An arm's shoulder yoke has two identical cheeks, welded into a fork, and I need the cheek. Take the shoulder axis as origin.

The shoulder post is welded to the cheek's inner face there. It is 22 mm across, 46 mm long between the cheeks, and is reamed to 19 mm together with them. At (32, 28) a boss with a 17.8 mm spigot takes the cylinder's pin. The yoke's back plate, 66 mm wide, meets the cheek along y = 62, centred on x = 18.5. An M5 screw for a hose guide passes at (−5.3, 32.6).

The link's side plates swing past with 67 mm between them, and a thrust disc of at least 7 mm must fit on each side. A snag puts 2.45 kN on each cheek at the boss, at up to a right angle to the line from the shoulder, and the link pulls the post the other way about as hard. A snag from the side twists the fork by up to 267 N m about the slew shaft, which stands square on the back plate. Sea water, 120 cheeks a year.

Everything the cheek does lies in one plane, so a flat laser-cut plate is enough, in 316 for welding and for the sea. Link, post and discs leave 3.5 mm for its thickness; I use 3 mm sheet.

The outline is a taut line round the two pivots and the back's edge: radius 12.5 mm at the shoulder, 12 mm at the boss, then straight out to the full 66 mm of the back. This gives the weld its whole length and leaves no notch. Both snags bend the plate in its own plane. Take first the back, where its section is 66 × 3 mm. The one at the boss gives 2.45 kN × 42.5 mm = 104 N m, or 48 MPa. The one from the side is worse: the cheeks' middles are 49 mm apart, so each takes 267 N m / 49 mm = 5.45 kN at the post, 62 mm from the back. That is 338 N m, or 155 MPa. Both at once make 203 MPa. Level with the screw hole, 32.6 mm from the post, it is slightly more: 5.45 kN × 32.6 mm + 104 N m = 282 N m. The plate is 58.8 mm wide there, less the 5.5 mm hole, which leaves a section modulus of 1350 mm³ if the welded boss counts as full sheet. That makes 209 MPa, over the 205 MPa at which annealed 316 may yield. The sheet must therefore be bought with a certificate of at least 240 MPa proof stress as annealed.

Beside the shoulder's hole, once reamed, and the boss's only 3 mm of sheet remains, so the welded post and boss have to carry the load there. The boss's hole is 18 mm, 0.2 mm over its spigot, for easy fitting before welding. The shoulder's hole is laser-cut to 18.5 mm, because at its finished 19 mm it would leave the reamer nothing to cut. The post's bore needs the same 0.5 mm left in it, which I ask of the post's designer. The 5.5 mm screw hole is cut in both cheeks to keep them identical; in the lower one it drains.

CAD program (build123d, mm):

```python
"""Yoke cheek."""

import math
from build123d import *

CLEAR = {5: 5.5, 6: 6.6, 8: 9}
SHOULDER = (-18.5, -174)
CHEEK_T = 3
CHEEK_R = 12.5
BACK_Y = 62
BACK_L = 66
SHOULDER_EYE, EYE_R = (32, 28), 12
BOSS_SPIGOT = 18
EYE_ANGLE = math.degrees(math.atan2(*SHOULDER_EYE[::-1]))
FORK_X, FORK_BACK = (12.5, 31.5), 33  # the hose guide's sizes, with x from the shoulder toward the boss
PILLAR_W = 10
FORK_SCREW = (FORK_X[0] + PILLAR_W / 2, FORK_BACK - PILLAR_W / 2)
PIVOT_D = 19  # as reamed after welding
REAMING = 0.5  # the laser cuts the shoulder's hole so much under


def tangents(*circles):
    """Outline round circles (x, y, r) given anticlockwise; r = 0 is a corner."""
    touch = []
    for (x0, y0, r0), (x1, y1, r1) in zip(circles, circles[1:] + circles[:1]):
        touch.append(math.atan2(y1 - y0, x1 - x0) - math.acos((r0 - r1) / math.hypot(x1 - x0, y1 - y0)))

    def on(circle, angle):
        return (circle[0] + circle[2] * math.cos(angle), circle[1] + circle[2] * math.sin(angle))

    with BuildSketch() as outline:
        with BuildLine():
            for k, circle in enumerate(circles):
                a, b = touch[k - 1], touch[k]
                if circle[2]:
                    ThreePointArc(on(circle, a), on(circle, a + (b - a) % math.tau / 2), on(circle, b))
                Line(on(circle, b), on(circles[(k + 1) % len(circles)], b))
        make_face()
    return outline.sketch


with BuildPart() as cheek:
    with BuildSketch():
        add(tangents((0, 0, CHEEK_R), (*SHOULDER_EYE, EYE_R), (-SHOULDER[0] + BACK_L / 2, BACK_Y, 0), (-SHOULDER[0] - BACK_L / 2, BACK_Y, 0)))
        Circle((PIVOT_D - REAMING) / 2, mode=Mode.SUBTRACT)
        with Locations(SHOULDER_EYE):
            Circle(BOSS_SPIGOT / 2, mode=Mode.SUBTRACT)
        with Locations(Vector(FORK_SCREW).rotate(Axis.Z, EYE_ANGLE)):  # the lower cheek's stays open as a drain
            Circle(CLEAR[5] / 2, mode=Mode.SUBTRACT)
    extrude(amount=CHEEK_T)

result = cheek.part
```
